- Turns a drum pedal's beater and links it to the return spring. 50,000 a year.
- Datum: the chain's plane, z along the shaft toward the spring.
- Two 608 bearings (8 mm bore, 7 mm wide), with inner faces at z = ±48. Both are pressed on; the one at −z is kept by an M5 × 10 truss head screw in the shaft's end.
- Cam from z = −9.5 to 18.5, with a hexagonal bore of 10.1 mm across flats and an M5 set screw at z = 12. The shaft is pushed through it toward −z, before the bearing at +z goes on.
- Rocker with an 8 mm bore from z = 55 to 72, set at any angle by an M6 bolt that presses on the shaft at z = 66, 3.85 mm from the axis.
- Loads: 300 N across at z = 0; 83 N across at z = 75.7; 1.5 Nm between rocker and cam.

The cam's bore settles the middle: hexagonal bar, 10 mm across flats, left as drawn between the bearings. It drives the cam without a key, and its ends form the bearings' shoulders. With 103 mm between bearing centres, 300 N gives 7.7 Nm and about 74 MPa, so free-cutting steel 11SMnPb30 is strong enough. It is sawn, turned with 0.1 mm left on the journals, and zinc plated. The journals are ground to size last, since 5 to 8 µm of zinc adds 10 to 16 µm to a diameter and their k5 tolerance spans only 6 µm.

The journals are 8.005 mm for a press fit. The one at −z is 6.8 mm long, 0.2 mm short of the bearing, so the end screw clamps the ring and not the shaft. Its M5 thread is 12 mm deep.

Toward the spring the shaft steps down to 7.95 mm, and the rocker slides on. The overhung 83 N makes 1.7 Nm at the bearing's outer face, or 35 MPa. Under the rocker's bolt a band is sunk to 7.7 mm, so that it can be knurled for grip and the bearing still passes over it.

The model, in CadQuery:

```python
"""Shaft. Along z, the rocker's end up."""

import math

import cadquery as cq

BEARING_W = 7
BEARING_Y = 48
HEX = 10
JOURNAL_D = 8
SHAFT_END = 72


def turned(profile):
    """A round piece about z from its (radius, height) outline."""
    return cq.Workplane("XZ").polyline(profile).close().revolve(360, (0, 0, 0), (0, 1, 0))


NEAR_JOURNAL, FIT_D, ROCKER_SEAT_D, END_TAP = BEARING_W - 0.2, JOURNAL_D + 0.005, JOURNAL_D - 0.05, 12  # journals k5
BAND_D, BAND = 7.7, (SHAFT_END - 9.5, SHAFT_END - 2.5)  # knurled for the rocker's bolt, and sunk so that the bearing passes over it

near, step, r = -BEARING_Y - NEAR_JOURNAL, BEARING_Y + BEARING_W, FIT_D / 2
seat, band = ROCKER_SEAT_D / 2, BAND_D / 2
shaft = (
    cq.Workplane("XY")
    .polygon(6, HEX / math.cos(math.pi / 6))
    .extrude(SHAFT_END, both=True)
    .intersect(turned([(0, near), (r - 0.4, near), (r, near + 0.4), (r, -BEARING_Y), (HEX, -BEARING_Y), (HEX, BEARING_Y), (r, BEARING_Y), (r, step),
                       (seat, step + 0.5), (seat, BAND[0] - 0.5), (band, BAND[0]), (band, BAND[1]), (seat, BAND[1] + 0.5), (seat, SHAFT_END - 0.5),
                       (seat - 0.5, SHAFT_END), (0, SHAFT_END)]))
    .faces("<Z")
    .workplane(origin=(0, 0, near))
    .cboreHole(2 * 2.1, 2 * 2.5, END_TAP, END_TAP + 2.5)
)

result = shaft
```
